Two of these face each other in the throat of a specimen grip and clamp flat rubber, plastic or textile between them. From the specimen's mid-plane and the clamp screw's axis, the throat's side wall is 23 mm away and its floor 18 mm below, with a 6.5 mm radius in the corner; the throat is 36 mm high and the grip 30 mm thick. The screw's smooth tip is 9.8 mm across and 11.5 mm long, with a groove 3.8 mm wide and 8.2 mm in diameter centred 5.5 mm behind its end. It presses with 6 kN and must also draw the part back 8 mm, without turning it. The pair has to hold a 4.9 kN pull. A year's production takes 800, for left and right sides alike.

With 23 mm to the wall and 8 mm of retreat, 15 mm is left for thickness. I mill the jaw from C45 bar, 30 mm wide and 35.9 high. Its heel slides on the throat's floor with 0.1 mm of play, which keeps it from turning, and a 6 mm bevel makes room for the corner radius.

The face has 23 grooves of 90 degrees at 1.5 mm pitch, 0.7 deep, leaving crests of 0.1 mm. With an assumed friction of 0.45, two faces hold 2 x 0.45 x 6 = 5.4 kN, to be tested on each material. Only this face is hardened, so the thread behind it can stay soft.

The screw's tip enters a 10 mm blind hole that leaves 3.3 mm behind the teeth. An M5 thread crosses it 9.5 mm from the face, for a dog-point screw that runs in the tip's groove and pulls the jaw back. It goes right through, so one jaw serves both sides.

The part in FreeCAD (millimetres):

```python
"""Jaw."""

import FreeCAD as App
import Part
from FreeCAD import Vector

LEFT = Vector(-1, 0, 0)
REAR = Vector(0, 1, 0)
EDGE = 0.5
GRIP_T = 30
THROAT_H = 36
JAW_T = 15
JAW_FLOOR = 4
JAW_PIN_X = 9.5
PILOT_D = 10
JAW_HEEL = 6
JAW_PLAY = 0.1
SERRATIONS, SERRATION_PITCH, SERRATION_DEPTH = 23, 1.5, 0.7  # teeth of 90 degrees with crests of 0.1


def serrations():
    return [(k - (SERRATIONS - 1) / 2) * SERRATION_PITCH for k in range(SERRATIONS)]


low, high, deep = JAW_PLAY - THROAT_H / 2, THROAT_H / 2, SERRATION_DEPTH  # its heel slides on the throat's floor, which keeps it from turning
teeth = [corner for z in reversed(serrations()) for corner in ((0, z + deep), (deep, z), (0, z - deep))]
corners = [(0, low), (JAW_T - JAW_HEEL, low), (JAW_T, low + JAW_HEEL), (JAW_T, high), (0, high), *teeth]
points = [Vector(x, -GRIP_T / 2, z) for x, z in corners]
part = Part.Face(Part.makePolygon(points + points[:1])).extrude(REAR * GRIP_T)

# the pilot's hole, with its floor's edge rounded
pilot = Part.makeCylinder(PILOT_D / 2, JAW_T - JAW_FLOOR, Vector(JAW_T, 0, 0), LEFT)
pilot = pilot.makeFillet(EDGE, [e for e in pilot.Edges if abs(e.CenterOfMass.x - JAW_FLOOR) < 0.01])
part = part.cut(pilot)

pin = Part.makeCylinder(5 / 2, GRIP_T, Vector(JAW_PIN_X, -GRIP_T / 2, 0), REAR)
part = part.cut(pin)  # M5 right through, so that one jaw serves both sides

result = part
Part.show(result)
```
